This tray carries the battery at the tail of a classroom robot car, and staff must see the pack through it. Set the datum at the centre of its seam with the lid, x to the rear and z up. It stands on a beam whose top is at z = −14.5 mm, and M4 screws come up through the beam at x = −8 and 0, y = ±8, ending at z = −8.5. The pack is 37.4 mm wide and about 70 mm long across the car, with its underside at z = −2.9. The lid is 44 x 90 mm and is held by M4 hexagon screws at x = ±16.5, y = ±40.5, tightened from above and kept in the tray by 7 mm washers. The rear tyres, 32.5 mm in radius, turn about x = −20, z = −41.5 and start at y = ±39.5. A hand may press on the lid with 50 N. Build 2,000 a year.

The pack must be visible and the tray must survive knocks, so it is moulded in clear polycarbonate, with 1.4 mm walls. The corners of the hollow have a 0.8 mm radius, since this plastic cracks from sharp ones. Left sharp, the corners under the ears, at the steps and round the feet would crack in the same way, and so would the upright corners of the hexagonal pockets. All of these have a 0.5 mm radius. The pockets still take an M4 hexagon: they measure 8.16 mm across their rounded corners, and the hexagon 8.08 mm at most.

The tyres shape the underside. Its floor, at z = −10.5, would touch them if it ran to the ends, so beyond y = ±38 it steps up to −8.2 and clears them by 2 mm. The corners are only 5 mm deep ears for the lid's screws.

Two feet, 4 mm high, stand on the beam and hold its nuts in hexagonal pockets. Two ribs lift the pack 5.8 mm off the floor, well clear of the screw ends.

Pockets under the ears keep the lid's hexagon heads from turning, so one tool on top is enough. Recesses 0.6 mm deep at the seam take the washers. A tongue on each long side rises 2 mm above the seam and locates the lid. The floor also has a grid of M4 holes at 8 mm pitch.

CAD program (build123d, mm):

```python
"""Case base."""

import math
from build123d import *

GRID = 8
M4_HOLE = 4.2
AXLE_Z = 32.5
BEAM_H = 8
BEAM_Z = AXLE_Z + 19
BEAM_TOP = BEAM_Z + BEAM_H
RUN = 0.1
DRAFT = 1
CASE_AT = (76, 0, BEAM_TOP + 14.5)
CASE_W, CASE_L, CASE_WALL, CASE_R = 44, 90, 1.4, 3
CASE_FILLET = 0.8  # radius of the hollow's corners, a little over half a wall
CASE_CORNER = 0.5  # radius under the ears, at the steps, round the feet and in the hexagonal pockets
CASE_TONGUE = (-6, 6)
NOTCH_X, NOTCH_Y, NOTCH_R = 11, 35, 4
LID_H = 18.5
LID_T = 2
BASE_H, BASE_T, BASE_EAR, BASE_STEP, BASE_STEP_Y = 10.5, 1.8, 5, 2.3, 38
CASE_SCREWS = [(x, y) for x in (-16.5, 16.5) for y in (-40.5, 40.5)]
HEAD_SEAT, FOOT_FLOOR, HEX_POCKET, FOOT_SIZE = 3, 2.6, 7.2, (18.6, 11)
CASE_FOOT = CASE_AT[2] - BASE_H - BEAM_TOP
CELL_D = 18.4
SLEEVE_T = 0.3
PACK_Z = LID_H - LID_T - 0.4 - CELL_D / 2 - SLEEVE_T
RETAINER_D, RETAINER_T = 7, 0.5
SIDES = (-1, 1)


def level(z):
    return Plane.XY.offset(z)


def span(x0, x1, y0, y1):
    with BuildSketch() as sketch:
        with Locations(((x0 + x1) / 2, (y0 + y1) / 2)):
            Rectangle(abs(x1 - x0), abs(y1 - y0))
    return sketch.sketch


def turned(*points):
    """A body of revolution about z from its (radius, z) corners."""
    with BuildPart() as body:
        with BuildSketch(Plane.XZ):
            Polygon(*points, align=None)
        revolve(axis=Axis.Z)
    return body.part


def post(diameter, z0, z1, draft=0.0):
    """A round post of that diameter at z0, which narrows toward z1 by the draft."""
    end = diameter / 2 - abs(z1 - z0) * math.tan(math.radians(draft))
    return turned((0, z0), (diameter / 2, z0), (end, z1), (0, z1))


def case_outline(wall=0.0, notched=True, reach=CASE_L):
    with BuildSketch() as outline:
        RectangleRounded(CASE_W - 2 * wall, CASE_L - 2 * wall, CASE_R - wall)
        if notched:
            with GridLocations(2 * NOTCH_X + 30, 2 * NOTCH_Y + 30, 2, 2):
                RectangleRounded(30 + 2 * wall, 30 + 2 * wall, NOTCH_R + wall, mode=Mode.SUBTRACT)
        Rectangle(2 * CASE_W, 2 * reach, mode=Mode.INTERSECT)
    return outline.sketch


def inside_corners(room):
    """The sharp outer edges of a room in the case, but for those on the seam."""
    corners, faces = [], [(face, set(face.edges())) for face in room.faces()]
    for edge in room.edges():
        middle = edge @ 0.5
        a, b = (face.normal_at(middle) for face, rim in faces if edge in rim)
        if abs(middle.Z) > RUN and a.get_angle(b) > 45 and not room.is_inside(middle + (a - b) * RUN):
            corners.append(edge)
    return corners


def hexagon_pocket(dx, dy):
    """Holds an M4 hexagon, flats toward x, at the origin and another so far off."""
    with BuildSketch() as pocket:
        with Locations((0, 0), (dx, dy)):
            RegularPolygon(HEX_POCKET / 2, 6, major_radius=False, rotation=30)
        add(span(0, dx, -2.2, 2.2) if dx else span(-HEX_POCKET / 2, HEX_POCKET / 2, 0, dy))
        fillet(pocket.vertices(), CASE_CORNER)
    return pocket.sketch


def space_below(width, length, top):
    """The space under an ear or an end, from the beam up to that level; its rounded upper edges round the tray's corners."""
    deep = BASE_H + CASE_FOOT
    lean = deep * math.tan(math.radians(DRAFT))  # the size is that at the seam
    with BuildPart() as space:
        with BuildSketch(level(-deep)):
            RectangleRounded(width + 2 * lean, length + 2 * lean, NOTCH_R + lean)
        extrude(amount=deep + top, taper=DRAFT)
        fillet(space.faces().sort_by(Axis.Z)[-1].edges(), CASE_CORNER)
    return space.part


def rounded_foot():
    """A foot below z = 0, with a rounded root on a plate that sinks into the floor."""
    long, wide = FOOT_SIZE
    with BuildPart() as foot:  # drawn upside down
        with BuildSketch():
            RectangleRounded(long, wide, 2)
        extrude(amount=CASE_FOOT, taper=DRAFT)
        extrude(span(-long / 2 - 1, long / 2 + 1, -wide / 2 - 1, wide / 2 + 1), -1)
        plate = next(face for face in foot.faces() if face.inner_wires())
        fillet(plate.inner_wires()[0].edges(), CASE_CORNER)
    return foot.part.rotate(Axis.X, 180)


inside, floor, bed = CASE_W / 2 - CASE_WALL, BASE_T - BASE_H, PACK_Z - CELL_D / 2 - SLEEVE_T
with BuildPart() as base:
    extrude(case_outline(notched=False), -BASE_H, taper=DRAFT)
    with GridLocations(2 * NOTCH_X + 30, 2 * NOTCH_Y + 30, 2, 2):  # leaves the ears
        add(space_below(30, 30, -BASE_EAR), mode=Mode.SUBTRACT)
    with GridLocations(1, 2 * BASE_STEP_Y + 30, 1, 2):  # the ends stand clear of the tyres
        add(space_below(2 * CASE_W, 30, BASE_STEP - BASE_H), mode=Mode.SUBTRACT)
    with BuildPart(mode=Mode.SUBTRACT) as room:
        extrude(case_outline(CASE_WALL), floor, taper=DRAFT)
        for s in SIDES:  # the steps over the tyres, and the tongues' roots
            extrude(level(floor) * span(-CASE_W, CASE_W, s * (BASE_STEP_Y - CASE_WALL - 0.15), s * CASE_L), BASE_STEP, taper=DRAFT, mode=Mode.SUBTRACT)
            extrude(level(floor) * span(s * (inside - CASE_WALL), s * CASE_W, *CASE_TONGUE), -floor, taper=DRAFT, mode=Mode.SUBTRACT)
        with BuildSketch(level(floor)):  # ribs under the pack
            with GridLocations(1, 5 * GRID, 1, 2):
                Rectangle(CASE_W, 1.6)
        extrude(amount=bed - floor, taper=DRAFT, mode=Mode.SUBTRACT)
        fillet(inside_corners(room.part), CASE_FILLET)
    for s in SIDES:  # tongues that locate the lid
        extrude(level(floor) * span(s * (inside - CASE_WALL), s * (inside + 0.1), *CASE_TONGUE), 2 - floor, taper=DRAFT)
    with Locations([(-GRID / 2, s * GRID, -BASE_H) for s in SIDES]):  # feet on the beam
        add(rounded_foot())
    with GridLocations(GRID, GRID, 3, 7):
        add(post(M4_HOLE + 0.2, floor, -BASE_H - CASE_FOOT, DRAFT), mode=Mode.SUBTRACT)
    with Locations(CASE_SCREWS):
        add(post(M4_HOLE + 0.2, 0, -BASE_EAR, DRAFT), mode=Mode.SUBTRACT)
        add(post(RETAINER_D + 0.2, 0, -RETAINER_T - RUN, DRAFT), mode=Mode.SUBTRACT)  # for the washer that keeps the screw in
    # Pockets for the nuts in the feet and for the screws' heads under the ears
    for s in SIDES:
        extrude(Pos(-GRID, s * GRID, FOOT_FLOOR - BASE_H - CASE_FOOT) * hexagon_pocket(GRID, 0), CASE_FOOT, taper=-DRAFT, mode=Mode.SUBTRACT)
    for x, y in CASE_SCREWS:
        extrude(Pos(x, y, -HEAD_SEAT) * hexagon_pocket(0, math.copysign(GRID, y)), HEAD_SEAT - BASE_EAR, taper=-DRAFT, mode=Mode.SUBTRACT)

result = base.part
```
